We need the top cover of a robotic lawn mower, 40,000 a year, for sun and rain. Datum: the lawn under the rear axle; x forward, y left, z up, in mm.

It lies on a deck at z = 331 − (x + 640)²/13,900 − y²/5,000, from x = 0 to 515. Under the keys the deck is open from x = 92 forward, y −54 to 94. Between y = ±155 it ends at x = 403; ahead of that the visor hangs under the cover. Six 4.2 tapping screws come from below, seats at (42, ±98, 283), (140, −125, 271), (200, 128, 264), (325, 122, 248), (382, −135, 239). Two more at (458, ±68, 221) carry the visor. A key board hangs on four 2.9 screws: x 157 and 248, y −22 and 44, z 256. A silicone hood covers the board, sheds water and carries the three small keys.

The stop key, 37 x 72 at (189, 11), top at z 289, moves 3 mm; its flange stops at z 265. It must not jam when pressed on an edge. Three keys, 14 x 19, stand at x 228, y −15, 11, 37. The display's 9 mm bosses pass at (195, −85), (305, −85), (255, −190), its lead at (205, −135) in a 16 mm sleeve.

The cover must shed rain, hold the keys and show no screws. I mould it in ASA, which stands sunlight, as a 3 mm skin that follows the deck. All bosses hang from its underside, 8.6 mm across for the large screws and 6 mm for the board's, so one core forms them.

The keys stand in a shallow well. Its floor falls 4.7 degrees forward and runs out into the skin near x = 400, so water drains off the front. Some runs in through the gaps round the keys and falls on the hood over the key board, which sheds it. At the stop key the floor lies about 11 mm under the skin, which leaves the key standing well clear of it for a hand.

Each key runs in a collar that reaches down to z = 265, where the stop key's flange rests. A straight collar could wedge that key when one edge is pressed. Below z = 271.5 I widen it fore and aft, by 1 mm at its foot, so the key rocks and still goes down. Three holes, 11.5 to 12.1 mm across in the skin, pass the display's bosses, and an 18 mm hole its lead.

The part in CadQuery (millimetres):

```python
"""Top panel."""

import math
import cadquery as cq

WALL = 3
DRAFT = math.tan(math.radians(1))
BOSS = 8.6
PILOT = 3.3
SMALL_BOSS = 6
SMALL_PILOT = 2.3
TOP_APEX_X, TOP_APEX_Z, TOP_RADIUS, TOP_CROWN = -640, 334, 6950, 2500
PANEL_SCREWS = [(42, -98), (42, 98), (140, -125), (200, 128), (325, 122), (382, -135)]
DISPLAY_SCREWS = [(195, -85), (305, -85), (255, -190)]
CUP_DEPTH = 13
DISPLAY_LEAD = (205, -135)
PANEL_EDGE = [(1, 0), (3, -55), (10, -98), (30, -131), (70, -151), (120, -171), (172, -191), (250, -209), (326, -214), (372, -206), (408, -184), (437, -157),
              (472, -124), (497, -93), (511, -55), (514, 0), (511, 55), (497, 93), (472, 124), (442, 148), (400, 155), (345, 156), (285, 156), (210, 155),
              (142, 149), (85, 140), (35, 123), (11, 96), (3, 55)]
WELL_X, WELL_Z, WELL_FALL, WELL_FLARE = 122, 279, 4.7, 1.4
WELL_FLOOR = [(0, -28, 5), (310, -46, 0), (310, 82, 0), (40, 60, 40), (0, 48, 8)]
STOP_AT = (189, 11)
STOP_SIZE = (37, 72)
STOP_RELIEF, STOP_RELIEF_Z = 1, 271.5  # the key's collar widens fore and aft toward its foot, so that a press on an edge rocks the key and cannot wedge it
KEY_X = 228
KEY_YS = (-15, 11, 37)
KEY_SIZE = (14, 19)
KEY_BOARD_Z, KEY_COLLAR_Z = 256, 265
KEY_BOARD_SCREWS = [(157, -22), (157, 44), (248, -22), (248, 44)]
VISOR_SCREWS, VISOR_SEAT_X = [(-68, 209), (68, 209)], 492
ANGLE_DROP = 12
ANGLE_REACH = 34


def rect(x0, x1, y0, y1, r=0):
    return [(x0, y0, r), (x1, y0, r), (x1, y1, r), (x0, y1, r)]


def about(x, y, length, width, r=0):
    return rect(x - length / 2, x + length / 2, y - width / 2, y + width / 2, r)


def outline(corners, inset=0.0):
    """A closed wire through corners (x, y, radius), counterclockwise, moved inward by inset."""
    points, ends = [cq.Vector(x, y) for x, y, _ in corners], []
    for k, (here, (_, _, r)) in enumerate(zip(points, corners)):
        a, b = (here - points[k - 1]).normalized(), (points[(k + 1) % len(points)] - here).normalized()
        here = here + cq.Vector(-a.y - b.y, a.x + b.x) * (inset / (1 + a.dot(b)))
        turn = math.atan2(a.cross(b).z, a.dot(b))
        r = r and max(r - inset * math.copysign(1, turn), 0.4)
        reach = r * math.tan(abs(turn) / 2)
        ends.append((here - a * reach, a, here + b * reach, r))
    edges = []
    for (start, way, end, r), following in zip(ends, ends[1:] + ends[:1]):
        if r:
            edges.append(cq.Edge.makeTangentArc(start, way, end))
        edges.append(cq.Edge.makeLine(end, following[0]))
    return cq.Wire.assembleEdges(edges)


def block(*levels, on=cq.Plane.XY()):
    """A drafted solid through outlines at several levels: (corners, height, inset)."""
    wires = [outline(corners, inset).moved(cq.Location(on) * cq.Location((0, 0, h))) for corners, h, inset in levels]
    return cq.Solid.makeLoft(wires, True)


def turned(profile, x=0, y=0):
    """A solid of revolution through (radius, height), standing at x, y."""
    return cq.Workplane("XZ", origin=(x, y, 0)).polyline(profile).close().revolve(360, (0, 0, 0), (0, 1, 0)).val()


def post(x, y, d, tip, root, slope=DRAFT):
    """A boss or core pin, d across at its tip, that widens with its draft toward its root."""
    return turned([(0, tip), (d / 2, tip), (d / 2 + abs(root - tip) * slope, root), (0, root)], x, y)


def pilot(x, y, mouth, floor, d=PILOT):
    """The cored hole of a thread-forming screw, d across at its mouth."""
    out = math.copysign(0.2, mouth - floor)
    return turned([(0, floor), (d / 2 - abs(mouth - floor) * DRAFT * 0.6, floor), (d / 2, mouth + out), (0, mouth + out)], x, y)


def top_z(x, y, drop=0.0):
    return TOP_APEX_Z - drop - (x - TOP_APEX_X) ** 2 / (2 * TOP_RADIUS) - y ** 2 / (2 * TOP_CROWN)


def under_top(drop=0.0):
    """What lies under the top surface, a parabola both ways: a turned paraboloid, narrowed across."""
    r0, r1, floor = 400, 1400, -250
    sector = (
        cq.Workplane("XZ")
        .moveTo(r0, -r0 ** 2 / (2 * TOP_RADIUS))
        .bezier([((r0 + r1) / 2, -r0 * r1 / (2 * TOP_RADIUS)), (r1, -r1 ** 2 / (2 * TOP_RADIUS))], includeCurrent=True)
        .lineTo(r1, floor)
        .lineTo(r0, floor)
        .close()
        .revolve(90, (0, 0, 0), (0, 1, 0))
        .rotate((0, 0, 0), (0, 0, 1), -45)
    )
    narrow = math.sqrt(TOP_CROWN / TOP_RADIUS)
    return sector.val().transformGeometry(cq.Matrix([[1, 0, 0, TOP_APEX_X], [0, narrow, 0, 0], [0, 0, 1, TOP_APEX_Z - drop]]))


def cup_z(x, y):
    """The floor of a screw cup in the shell's deck."""
    return round(top_z(x, y, WALL) - CUP_DEPTH)


WELL = cq.Plane(origin=(WELL_X, 0, WELL_Z), xDir=(math.cos(math.radians(WELL_FALL)), 0, -math.sin(math.radians(WELL_FALL))),
                normal=(math.sin(math.radians(WELL_FALL)), 0, math.cos(math.radians(WELL_FALL))))


def well(drop=0.0):
    shift = drop * (math.hypot(1, WELL_FLARE) - WELL_FLARE)
    return block((WELL_FLOOR, -drop, -shift), (WELL_FLOOR, 22 - drop, -shift - 22 * WELL_FLARE), on=WELL)


def panel_plan(low, high):
    return cq.Workplane("XY", origin=(0, 0, low)).spline(PANEL_EDGE, periodic=True, makeWire=True).extrude(high - low).val()


STOP_PLAN, STOP_FOOT = (about(*STOP_AT, STOP_SIZE[0] + 2 * relief, STOP_SIZE[1], 8) for relief in (0, STOP_RELIEF))
KEY_PLANS = [about(KEY_X, y, *KEY_SIZE, 3) for y in KEY_YS]


def key_openings():
    """The ways of the stop key and the three small keys through the well's floor."""
    root, tip, gap, slope = KEY_COLLAR_Z - 1, 290, 0.5, DRAFT * 0.6
    levels = [(STOP_FOOT, root), (STOP_FOOT, KEY_COLLAR_Z), (STOP_PLAN, STOP_RELIEF_Z), (STOP_PLAN, tip)]
    stop = block(*[(plan, z, (z - root) * slope - gap) for plan, z in levels])
    return [stop] + [block((plan, root, -gap), (plan, tip, (tip - root) * slope - gap)) for plan in KEY_PLANS]


VISOR_ANGLES = [(VISOR_SEAT_X - ANGLE_REACH, y, z + ANGLE_DROP) for y, z in VISOR_SCREWS]

panel = panel_plan(220, 320).intersect(under_top()).cut(well())

# key collars and screw bosses under the skin
feet = [(x, y, cup_z(x, y)) for x, y in PANEL_SCREWS] + VISOR_ANGLES
below = [post(x, y, BOSS, z, 320, DRAFT * 0.6) for x, y, z in feet]
below += [post(x, y, SMALL_BOSS, KEY_BOARD_Z, 320, DRAFT * 0.6) for x, y in KEY_BOARD_SCREWS]
below += [block((plan, KEY_COLLAR_Z, -2.3), (plan, 290, -2.6)) for plan in [STOP_FOOT] + KEY_PLANS]
panel = panel.cut(under_top(WALL).cut(well(WALL)).cut(*below))

panel = panel.cut(*[pilot(x, y, z, top_z(x, y) - 3) for x, y, z in feet])
panel = panel.cut(*[pilot(x, y, KEY_BOARD_Z, WELL_Z - 3 - (x - WELL_X) * math.tan(math.radians(WELL_FALL)), SMALL_PILOT) for x, y in KEY_BOARD_SCREWS])
panel = panel.cut(*key_openings())
panel = panel.cut(*[post(x, y, 11, 250, 300) for x, y in DISPLAY_SCREWS], post(*DISPLAY_LEAD, 17, 250, 300))

result = cq.Workplane(obj=panel)
```
